Job: clamp the outer rings of a ball screw's thrust bearings into an actuator's bearing block. When the actuator pushes, the whole thrust, 13.6 kN, comes onto this part; a rare overrun may bring 22 kN for a moment.

Taking the block's rear face as zero, in mm: the bearings sit in a 52 bore and their end face lies 4 inside. That face is a ring from 45.5 to 51 across. The block has six M5 threads, 16 deep, on a 63 circle. A spacer 28 across and a lock nut 36 across turn in the middle. Behind the block a plate 13 thick surrounds the part and is to be centred by it, in a 74 bore; a pulley turns at 14.5 behind the block, so nothing may stand out further than 13.

It runs in a dry belt box, indoors. We need 300 a year.

Clamping must reach the bearing rings and not stop at the block. So the 5 mm spigot touches the rings, 4 mm inside, while the flange still stands 1 mm off the block. No shims are needed, whatever the tolerances add up to.

The price is a flange in bending, so I use C45 steel, 6 mm thick, and limit the screws to 3.5 N m. Each then clamps with about 3.5 / (0.2 x 0.005) = 3,500 N, and six give 21 kN against the 13.6 kN thrust. More would dish the flange, so a 22 kN overrun may briefly open the joint.

The 44 mm bore clears the lock nut by 4 mm all round and still backs the full width of the ring. With 5 mm screw heads the part ends 12 mm behind the block, inside the plate.

The outside is turned to 73.95 mm to centre the plate. Pilot, spigot and clamping face are cut in one chucking, so they run true to each other. Then it is drilled and blackened.

The model, in FreeCAD:

```python
"""Bearing cover."""

import math
import FreeCAD as App
import Part
from FreeCAD import Vector

EDGE = 0.5  # chamfer of edges, and lead-in
PLAY = 0.05  # comes off each spigot
CLEAR = {3: 3.4, 4: 4.5, 5: 5.5, 6: 6.6, 10: 11}
BEARING_OD = 52
COVER_REACH, COVER_GAP = 4, 1  # the cover's spigot clamps the outer rings, and its flange stays clear of the block
STEP_D = 44
COVER_D, COVER_T = 74, 6
COVER_PCD = 63
COVER_SCREWS = 6


def circle(d, count, start=0):
    return [(d / 2 * math.cos(math.radians(start + 360 * k / count)), d / 2 * math.sin(math.radians(start + 360 * k / count))) for k in range(count)]


COVER_HOLES = circle(COVER_PCD, COVER_SCREWS)


def half_section(points):
    """The sketch of a turned piece, from (diameter, z) corners."""
    corners = [Vector(d / 2, 0, z) for d, z in points]
    return Part.Face(Part.makePolygon(corners + corners[:1]))


COVER_BACK = -COVER_GAP - COVER_T
COVER_OUTSIDE = [(COVER_D - PLAY - 2 * EDGE, COVER_BACK), (COVER_D - PLAY, COVER_BACK + EDGE), (COVER_D - PLAY, -COVER_GAP), (BEARING_OD - PLAY, -COVER_GAP),
                 (BEARING_OD - PLAY, COVER_REACH - EDGE), (BEARING_OD - PLAY - 2 * EDGE, COVER_REACH)]
COVER_BORE = [(STEP_D + 2 * EDGE, COVER_REACH), (STEP_D, COVER_REACH - EDGE), (STEP_D, COVER_BACK)]

cover = half_section(COVER_OUTSIDE + COVER_BORE).revolve(Vector(0, 0, 0), Vector(0, 0, 1), 360)
holes = [Part.makeCylinder(CLEAR[5] / 2, COVER_T, Vector(x, y, COVER_BACK)) for x, y in COVER_HOLES]
cover = cover.cut(holes)

result = cover
Part.show(result)
```
